- Links a lead screw to the rubber piston of a ballast syringe in a model submersible, and turns rotation into travel.
- Datum: the screw's axis and the hull's joint plane, aft positive. The piston's back face travels from 51 to 73 mm.
- Piston: a 10 mm mouth, 2 mm deep, opens into a 13 mm cavity, 2 mm deep.
- Lead screw: M4, threaded from 19 to 48.5; its 8 mm hub ends at 17.5.
- A guide groove, 3.5 mm wide, lies 5.5 to 9 mm below the axis, from 11 to 48.8.
- A 19 mm hole at 48.8 to 50.8 must be passed.
- Two switch buttons, 6.4 mm to starboard of the axis and 2.6 below, at 19.4 and 43.6. Each is to be pressed at its end of travel, by 0.7 mm at most.
- Stalled drive: 82 N of thrust and 45 mN m of torque.
- Ten a year, in dry air.

Between the piston at 51 mm and the screw's hub at 17.5 there is room for 33.5 mm, so the body is 33 mm long. It is a 9 mm tube, whose 4.6 mm bore swallows the screw.

PA12 threads would wear, so the tail has a 5.6 mm seat for a brass M4 insert, 6 mm long. A common M4 heat-set insert wants that hole, and a 5 mm seat would be 0.6 mm too tight. In the 9 mm tube the seat would leave a wall of only 1.7 mm, so the first 8 mm of the tail are thickened to 10 mm, which leaves 2.2 mm of wall and still clears the groove's edges by 0.77 mm. At the other end a tapered 12.8 mm button snaps into the rubber, and an 18 mm flange backs it and still clears the 19 mm hole.

A fin, 3 mm thick and 10 mm long, runs in the groove. About 7 mm off the axis, 45 mN m puts only 6 N on it. A cam beside it stands 7.1 mm out, which presses a button by up to 0.7 mm, and ramps at both ends lead it on.

Printed upright, the blind bore would trap powder, so a 4 mm cross hole empties it. The section left there carries 82 / 28 = 3 MPa.

The model, in FreeCAD:

```python
"""Plunger. Its button snaps into the rubber piston; the fin keeps it from turning, and the cam works the limit switches.

Drawn from its tail: z runs aft along the screw's axis, y up and x to starboard. The tail travels from 18 to 40 mm aft of the joint plane.
"""

import FreeCAD as App
import Part
from FreeCAD import Vector

FRAME_T = 2
BUTTON_D = 13
BUTTON_NECK_D = 10
PLUNGER_D, PLUNGER_FLANGE_D, PLUNGER_L, PLUNGER_BORE = 9, 18, 33, 4.6
NUT_D, NUT_L = 5.6, 6  # seat of an M4 heat-set insert
TAIL_D, TAIL_L = 10, 8  # leaves 2.2 of wall around the insert
FIN_W, FIN_DEPTH, FIN_L = 3, 8.5, 10
CAM_X, CAM_L, CAM_RAMP, CAM_H = 7.1, 5, 2.2, 3.6
DECK_Y = -5.5
SWITCH_T = 5.8


def section(corners, y=0):
    """A flat face across y, through corners (x, z)."""
    points = [Vector(x, y, z) for x, z in corners]
    return Part.Face(Part.makePolygon(points + points[:1]))


def turned(*corners):
    """A round piece, its half section through corners (radius, z)."""
    return section(corners).revolve(Vector(0, 0, 0), Vector(0, 0, 1), 360)


tail, tube, flange, neck, button = TAIL_D / 2, PLUNGER_D / 2, PLUNGER_FLANGE_D / 2, BUTTON_NECK_D / 2 - 0.1, BUTTON_D / 2 - 0.1
plunger = turned((0, 0), (tail, 0), (tail, TAIL_L), (tube, TAIL_L), (tube, PLUNGER_L - FRAME_T), (flange, PLUNGER_L - FRAME_T), (flange, PLUNGER_L), (neck, PLUNGER_L),
                 (neck, PLUNGER_L + 2), (button, PLUNGER_L + 2), (button, PLUNGER_L + 2.8), (button - 1.2, PLUNGER_L + 4), (0, PLUNGER_L + 4))
fin = Part.makeBox(FIN_W, FIN_DEPTH, FIN_L, Vector(-FIN_W / 2, -FIN_DEPTH, 0))
cam = section([(0, 0), (CAM_X - 1, 0), (CAM_X, CAM_RAMP), (CAM_X, CAM_L - CAM_RAMP), (CAM_X - 1, CAM_L), (0, CAM_L)],
              DECK_Y + SWITCH_T / 2 - CAM_H / 2).extrude(Vector(0, CAM_H, 0))
plunger = plunger.fuse(fin).fuse(cam).removeSplitter()

plunger = plunger.cut(Part.makeCylinder(NUT_D / 2, NUT_L))
plunger = plunger.cut(Part.makeCylinder(PLUNGER_BORE / 2, PLUNGER_L))
plunger = plunger.cut(Part.makeCylinder(2, 2 * flange, Vector(-flange, 0, PLUNGER_L - 5), Vector(1, 0, 0)))  # lets the powder out

result = plunger.removeSplitter()
Part.show(result)
```
